- Second gear of a toy's star projector: it takes the drive from below a cover to a ring gear above it, four to one and then 10 to 48.
- Datum: the boss on which it rests, on its axis; heights run upward.
- Pin: steel, 2.0 across, fixed below, free end at 8.4.
- Input: a 10-tooth pinion, 12.5 away, from -0.7 to 2.2. The wheel below that pinion has its top at -0.7.
- A second boss, at 2.8, keeps it from rising. Above this it passes a hole 6.95 across at its narrowest, which ends at 6.7.
- Output: a 48-tooth ring, 14.5 away, from 7.1 to 9.7. A drum overhangs from 9.7.
- Teeth: module 0.5, 20 degrees; pinions shifted out and wheels in by 0.4 module.
- Load: 5 mN m at the ring, at 5 rpm. Greased, 100,000 a year.

The ratios and centres call for a 40-tooth wheel and a 10-tooth pinion. They are moulded as one piece of acetal, which runs on the steel pin without a bush. The load is small: 5 mN m on the ring's 12 mm radius is 0.4 N at the teeth.

The wheel is 2.6 wide, with 0.1 of play to each boss. The pinion is long, 6.7, so that it reaches through the cover. It is 6.25 across its tips and clears the hole by 0.35 all round. It ends 0.3 below the drum and still meshes with the ring over 2.3. Ten teeth would be undercut without their outward shift.

The bore is 2.15. Along the pinion it opens to about 2.28, because so long a core needs draft. The wheel's lower face is hollowed by 1.0 between hub and rim, which evens out the plastic.

CAD program (build123d, mm):

```python
"""Mid gear."""

from functools import cache
from math import acos, atan2, copysign, cos, degrees, pi, radians, sin, tan
from build123d import *

RUN_D = 2.15
MODULE, TOOTH_SHIFT, BACKLASH, ROOT_ROUND = 0.5, 0.4, 0.1, 0.12
STEP_TEETH = (40, 10)
GEAR_W, GEAR_GAP = 2.6, 0.3
WORM_Z = 94.0
STAR_GEAR_GAP = 0.8  # between the two wheels, with room for the stub of the upper one's gate
RING_Z = 103.1
CUT = Mode.SUBTRACT
SIDES = (1, -1)


def spot(axis, u, v, w):
    return Vector(*{"x": (w, u, v), "y": (u, w, v), "z": (u, v, w)}[axis])


def polar(r, angle, at=(0, 0)):
    return at[0] + r * cos(radians(angle)), at[1] + r * sin(radians(angle))


def outline(place, corners, grow=0.0):
    """A closed wire through corners (u, v, radius), set out by grow; place turns u, v into a point."""
    points = [Vector(c[0], c[1]) for c in corners]
    way = copysign(1, sum(a.cross(b).Z for a, b in zip(points, points[1:] + points[:1])))
    runs = []
    for k, (point, corner) in enumerate(zip(points, corners)):
        before, after = (point - points[k - 1]).normalized(), (points[(k + 1) % len(points)] - point).normalized()
        turn = atan2(before.cross(after).Z, before.dot(after))
        point += (before + after).normalized().cross(Vector(0, 0, way)) * (grow / cos(turn / 2))
        r = max(corner[2] + grow * way * copysign(1, turn), 0.1) if len(corner) > 2 and corner[2] else 0
        reach = r * tan(abs(turn) / 2)
        runs.append([place(p.X, p.Y) for p in (point - before * reach, point + (after - before).normalized() * (r / cos(turn / 2) - r), point + after * reach)])
    edges = []
    for (start, middle, end), following in zip(runs, runs[1:] + runs[:1]):
        edges += [Edge.make_three_point_arc(start, middle, end)] if (end - start).length > 1e-6 else []
        edges += [Edge.make_line(end, following[0])] if (following[0] - end).length > 1e-6 else []
    return Wire(edges)


def rod(axis, at, d, a, b, draft=0.0):
    """A round boss or hole, d across at a; it widens toward b by the draft."""
    plane = Plane(spot(axis, at[0], at[1], a), z_dir=spot(axis, 0, 0, b - a))
    if not draft:
        return Solid.make_cylinder(d / 2, abs(b - a), plane)
    return Solid.make_cone(d / 2, d / 2 + abs(b - a) * tan(radians(draft)), abs(b - a), plane)


def spun(axis, at, corners):
    """A profile of (radius, height, corner radius) revolved about an axis."""
    face = Face(outline(lambda r, w: spot(axis, at[0], at[1] + r, w), corners))
    return Solid.revolve(face, 360, Axis(spot(axis, at[0], at[1], 0), spot(axis, 0, 0, 1)))


def bore(axis, at, d, a, b):
    """The bore for a pin or shaft, with its lead-in at a."""
    return spun(axis, at, [(0, a), (d / 2 + 0.3, a), (d / 2, a + copysign(0.4, b - a)), (d / 2, b), (0, b)])


def tip_radius(teeth):
    return MODULE * (teeth / 2 + (0.85 + TOOTH_SHIFT if teeth < 12 else 1 - TOOTH_SHIFT))


def toothed(teeth, a, b):
    """Involute teeth at 20 degrees, with rounded roots; pinions are shifted out and wheels in by the same amount."""
    shift, pressure = TOOTH_SHIFT if teeth < 12 else -TOOTH_SHIFT, radians(20)
    pitch = MODULE * teeth / 2
    base, root, tip = pitch * cos(pressure), pitch + MODULE * (shift - 1.25), tip_radius(teeth)
    involute = lambda angle: tan(angle) - angle
    half = lambda r: degrees((MODULE * (pi / 2 + 2 * shift * tan(pressure)) - BACKLASH / 2) / (2 * pitch) + involute(pressure) - involute(acos(min(base / r, 1))))
    heel = root + ROOT_ROUND
    foot, edges = max(base, heel), []
    for k in range(teeth):
        at = lambda r, way, step=0: Vector(*polar(r, 360 * (k + step) / teeth + way * half(r)), a)
        edges += [Edge.make_three_point_arc(*(at(r, way) for r in (foot, (foot + tip) / 2, tip))) for way in SIDES]
        edges += [Edge.make_line(at(heel, way), at(foot, way)) for way in SIDES if foot > heel]
        edges += [Edge.make_line(at(tip, -1), at(tip, 1)), Edge.make_three_point_arc(at(heel, 1), at(root, 0, 0.5), at(heel, -1, 1))]
    return Solid.extrude(Face(Wire(edges)), (0, 0, b - a))


GEAR_H = 2 * GEAR_W + GEAR_GAP


def double_gear(teeth, height=GEAR_H):
    with BuildPart() as gear:
        add([toothed(teeth[0], 0, GEAR_W), toothed(teeth[1], GEAR_W, height)])
        rim = tip_radius(teeth[0]) - 2.4
        add(spun("z", (0, 0), [(2.6, 0), (rim, 0), (rim - 0.1, 1), (2.7, 1)]), mode=CUT)
        add(bore("z", (0, 0), RUN_D, 0, height), mode=CUT)
        if height > GEAR_H:  # a long bore has draft
            add(rod("z", (0, 0), RUN_D, GEAR_W, height, 0.55), mode=CUT)
    return gear.part


STAR_LEVELS = [WORM_Z - GEAR_W / 2 + k * (GEAR_W + STAR_GEAR_GAP) for k in range(2)]
MID_GEAR_H = RING_Z + GEAR_W - GEAR_GAP - STAR_LEVELS[1]


@cache
def make_mid_gear():
    """Drawn from the wheel's lower face, which runs 0.1 above the boss; the long pinion reaches through the cover to the ring.
    WORM_Z and RING_Z are heights in the whole toy, where the boss is at 96.0."""
    return double_gear(STEP_TEETH, MID_GEAR_H)


result = make_mid_gear()
```
